One side of a robot's upper arm, two a year. Datum: shoulder axis; x towards the elbow, y up, mm.

- Shoulder shaft end: four M4 threads and two 4 mm dowels on Ø21, the dowels at (±10.5,0). They set the arm's angle.
- Elbow at (250,0): Ø17.9 spigot and six M4 screws on Ø32.
- Cross posts, M4: (124,30), (150,15), (137,-14), (192,-34).
- Stop bar, M4: (63.3,25.1), (76,31).
- Vacuum sensor on the inner face, two M3 at (161,-93) and (161,-63).
- Cable clip at (25,17), M5, on the outer face. A fixed plate passes 1 mm behind the inner face there.

The shoulder may give 76 N m at a jam, the elbow 40. The arm lifts this plate's weight, so keep it light.

All neighbours meet a flat face, so the plate is laser cut from 4 mm 6061 and anodised. Steel would weigh nearly three times as much, and the shoulder would have to lift it.

The dowels fix the angle. One fits a reamed 4.02 mm hole; the other sits in a slot, milled to the same width because a laser can't hold it, with 1 mm of travel along the line between them, so a small error in their spacing can't jam the plate. If this plate took the whole 76 N m, each dowel would press with 76 / 0.021 = 3.6 kN on 4 x 4 mm, or 226 MPa. That is just within the alloy's yield.

The elbow's spigot centres in an 18.1 mm hole, and its six screws carry 40 / (6 x 0.016) = 420 N each. A 76 x 42 mm window with round corners lightens the root. A 24 mm tongue hangs down for the sensor. The clip's hole is threaded, because no nut fits into the 1 mm behind it.

The part in CadQuery (millimetres):

```python
"""Far arm plate."""

import math
import cadquery as cq

CLEAR = {3: 3.4, 4: 4.5, 5: 5.5, 6: 6.6}
BIG = dict(d=98, length=60, ring=88, screw=4, flange=44, proud=2, bolts=32, pilot=18, deep=7, spigot=54, throat=48)  # the elbow's drive
MODULE_HOLES = (-15, 15)  # two M3 holes under each boxed unit
P_CLIP = dict(d=15, width=12, band=1.4, hole=5.3, reach=15.5, end=21.5, screw=5, top=3)
SHOULDER_BOLTS = 21
SHOULDER_DOWEL, DOWEL_TRAVEL = (4, 12), 1  # two dowels set the plate's angle, one in a hole and one in a slot
REST_AT = (62, -48)
REST_D = 16
STRIKE_R, STRIKE_ANGLE, STOP_BAR, STOP_BAR_SCREW = 75, 25, (25, 8), 7
UPPER_L = 250
UPPER_PLATE_T = 4
UPPER_POSTS = [(124, 30), (150, 15), (137, -14), (192, -34)]
UPPER_ROOT, UPPER_NECK = (-6, -6, 36), (66, 22, 22)
FAR_ARM_CLIP = ((25, 17), -90)
SENSOR_AT = (161, -78)


def polar(r, angle, centre=(0, 0)):
    return centre[0] + r * math.cos(math.radians(angle)), centre[1] + r * math.sin(math.radians(angle))


def circle_of(d, count, start=0, centre=(0, 0)):
    return [polar(d / 2, start + 360 * k / count, centre) for k in range(count)]


def turned(point, angle, centre=(0, 0)):
    return polar(math.hypot(*point), angle + math.degrees(math.atan2(point[1], point[0])), centre)


def shifted(points, by):
    return [(x + by[0], y + by[1]) for x, y in points]


def band_round(circles):
    """The outline of a band laid anticlockwise round circles (x, y, r); a negative r is a hollow corner."""
    pairs = list(zip(circles, circles[1:] + circles[:1]))
    normals = [math.degrees(math.atan2(b[1] - a[1], b[0] - a[0]) - math.acos((a[2] - b[2]) / math.dist(a[:2], b[:2]))) for a, b in pairs]
    band = cq.Workplane("XY").moveTo(*polar(circles[0][2], normals[0], circles[0]))
    for (a, b), into, out in zip(pairs, normals, normals[1:] + normals[:1]):
        sweep = (out - into) % 360 if b[2] > 0 else -((into - out) % 360)
        start, middle, end = [polar(b[2], into + sweep * f, b) for f in (0, 0.5, 1)]
        band = band.lineTo(*start).threePointArc(middle, end)
    return band.close()


STRIKE_BAR_AT = (STRIKE_R, -STOP_BAR[1] / 2)
STOP_BAR_HOLES = [(-STOP_BAR_SCREW, 0), (STOP_BAR_SCREW, 0)]
STRIKE_SCREWS = [turned(p, STRIKE_ANGLE) for p in shifted(STOP_BAR_HOLES, STRIKE_BAR_AT)]
SHOULDER_HOLES = circle_of(SHOULDER_BOLTS, 6)
SHOULDER_DOWELS = SHOULDER_HOLES[::3]
SHOULDER_SCREWS = [p for p in SHOULDER_HOLES if p not in SHOULDER_DOWELS]


def module_holes(at, turn=0):
    return [turned((s, 0), turn, at) for s in MODULE_HOLES]


DOWEL_SLIP = SHOULDER_DOWEL[0] + 0.02


def upper_outline():
    return band_round([UPPER_ROOT, (REST_AT[0], REST_AT[1] + REST_D / 2 - 100, -100), (190, -18, 30), (UPPER_L, 0, 27), (UPPER_L + 22, 38, 8), (203, 42, -32), (104, 17, 30), UPPER_NECK])


s, h = SENSOR_AT
sensor_tab = (
    cq.Workplane("XY")
    .moveTo(s - 12, h - 24)
    .rect(24, -30 - (h - 24), centered=False)
    .extrude(UPPER_PLATE_T)
    .edges("|Z")
    .fillet(6)
)
window = cq.Workplane("XY").center(76, -4).rect(76, 42).extrude(UPPER_PLATE_T).edges("|Z").fillet(14)

plate = upper_outline().extrude(UPPER_PLATE_T).union(sensor_tab).cut(window)
plate = (
    plate.faces(">Z")
    .workplane(origin=(0, 0, 0))
    .pushPoints(SHOULDER_SCREWS + UPPER_POSTS + STRIKE_SCREWS + circle_of(BIG["bolts"], 6, 0, (UPPER_L, 0)))
    .hole(CLEAR[4])
    .pushPoints(SHOULDER_DOWELS[:1])
    .hole(DOWEL_SLIP)
    .pushPoints(SHOULDER_DOWELS[1:])
    .slot2D(DOWEL_SLIP + DOWEL_TRAVEL, DOWEL_SLIP)
    .cutBlind(-UPPER_PLATE_T)
    .pushPoints(FAR_ARM_CLIP[:1])
    .hole(P_CLIP["screw"])
    .pushPoints([(0, 0)])
    .hole(10)
    .pushPoints([(UPPER_L, 0)])
    .hole(18.1)
    .pushPoints(module_holes(SENSOR_AT, 90))
    .hole(CLEAR[3])
)

result = plate
```
